A fixed axle carries one roller of a machinery skate between two welded walls. Positions are in mm from the inner wall's inboard face, outward.

- Below 0: a gear frame, to be centred by the axle. It has a 22 mm hole, 8 deep, with an M12 thread behind it.
- 0 to 12: inner wall, hole 35.2.
- 12 to 140.1: bearing rings and spacers of 35 bore, to be clamped against that wall.
- 141 to 149: a seal's lip, for a 42 mm surface.
- 153 to 165: side wall, hole 42.4. Its distance varies with the welding.
- 165 to 170: a locking plate whose lower edge is 15 above the axis.
- Nothing may stand out beyond 190.
- Load: 37 kN at 99, and 29 kN along the axis in a turn.
- 1,200 a year.

Bending decides the steel. Taken safely as one point load between the walls' middles, 36.8 kN x 93 x 60 / 153 gives 1.34 kN m. A 35 mm body with a 13.5 mm hole has a section modulus of 4.1 cm³, so it sees about 325 MPa. Structural steel would have almost no reserve; tempered 42CrMo4 has enough for a turn's side thrust too.

The hole takes one M12 bolt from outside. It pulls the shoulder at 140.1 onto the bearing stack, and the stack and the gear frame onto the inner wall. The bolt's head sinks into a counterbore 19 across and 19 deep.

The 22 mm nose reaches 6.5 into the frame and centres it. The shoulder behind the nose stops 1.5 short of the frame, so the bolt's force passes through the wall.

The 42 mm head serves as the seal's running surface and slides in the side wall, which absorbs the welding's error. A slot 8 wide, down to 15 above the axis, takes the 5 mm locking plate with 1.5 on each side. Seats are ground after tempering.

The part in build123d (millimetres):

```python
"""Axle. z runs outward from the nose's end, which is at -6.5 in the brief, and y points up. X values count from the skate's middle."""

from build123d import *

PLATE = 12
WIDTH = 630
INNER_X = 150  # inner walls' inside faces
WALL_X = INNER_X + PLATE
ROLLER_W = 100
ROLLER_X = 199
AXLE_D, HEAD_D, NOSE_D, AXLE_FIT, AXLE_OUT = 35, 42, 22, 0.03, 10
NOSE_L, NOSE_GAP = 8, 1.5  # the nose centres the gear frame; the axle's shoulder stays clear of it
BOLT_CBORE_D = 19
BOLT_CBORE = 19
BEARING_T = 24.25
SEAL_W, SEAL_GAP = 8, 1  # lip seals 42 x 72 x 8
END_PLAY = 0.1
KEEPER_T = 5
KEEPER_BITE = 6
KEEPER_PLAY = 1.5
KEEPER_SLOT = KEEPER_T + 2 * KEEPER_PLAY
AXLE_X = INNER_X + NOSE_GAP - NOSE_L
AXLE_L = WIDTH / 2 + AXLE_OUT - AXLE_X
GEAR_X = WALL_X + 2  # the roller's inboard end
CUP_XS = (GEAR_X + SEAL_W + SEAL_GAP + BEARING_T, ROLLER_X + ROLLER_W - SEAL_W - SEAL_GAP - BEARING_T)
CONE_XS = (CUP_XS[0] - BEARING_T, CUP_XS[1] + BEARING_T + END_PLAY)  # the cones' back faces
CLEARANCE = {3: 3.4, 4: 4.5, 5: 5.5, 6: 6.6, 8: 9, 10: 11, 12: 13.5}
LEAD_IN = 0.5


def disc(d, z0, z1, mode=Mode.ADD):
    with Locations((0, 0, (z0 + z1) / 2)):
        Cylinder(d / 2, abs(z1 - z0), mode=mode)


def block(x0, x1, y0, y1, z0, z1, mode=Mode.ADD):
    with Locations(((x0 + x1) / 2, (y0 + y1) / 2, (z0 + z1) / 2)):
        Box(abs(x1 - x0), abs(y1 - y0), abs(z1 - z0), mode=mode)


def rims(part, *circles):
    """The round edges about the z axis with these diameters and heights."""
    return [e for e in part.edges().filter_by(GeomType.CIRCLE) for d, z in circles
            if abs(2 * e.radius - d) < 1e-3 and (e.arc_center - Vector(0, 0, z)).length < 1e-3]


HEAD_Z, AXLE_SLOT_Z = CONE_XS[1] - AXLE_X, AXLE_L - AXLE_OUT - KEEPER_PLAY

nose, body, head = (d - AXLE_FIT for d in (NOSE_D, AXLE_D, HEAD_D))
with BuildPart() as axle:
    disc(nose, 0, NOSE_L)
    disc(body, NOSE_L, HEAD_Z)
    disc(head, HEAD_Z, AXLE_L)
    chamfer(rims(axle, (nose, 0), (body, NOSE_L), (head, AXLE_L)), 1)
    chamfer(rims(axle, (head, HEAD_Z)), LEAD_IN)
    block(-HEAD_D, HEAD_D, HEAD_D / 2 - KEEPER_BITE, HEAD_D, AXLE_SLOT_Z, AXLE_SLOT_Z + KEEPER_SLOT, Mode.SUBTRACT)
    with Locations((0, 0, AXLE_L)):
        CounterBoreHole(CLEARANCE[12] / 2, BOLT_CBORE_D / 2, BOLT_CBORE)

result = axle.part
```
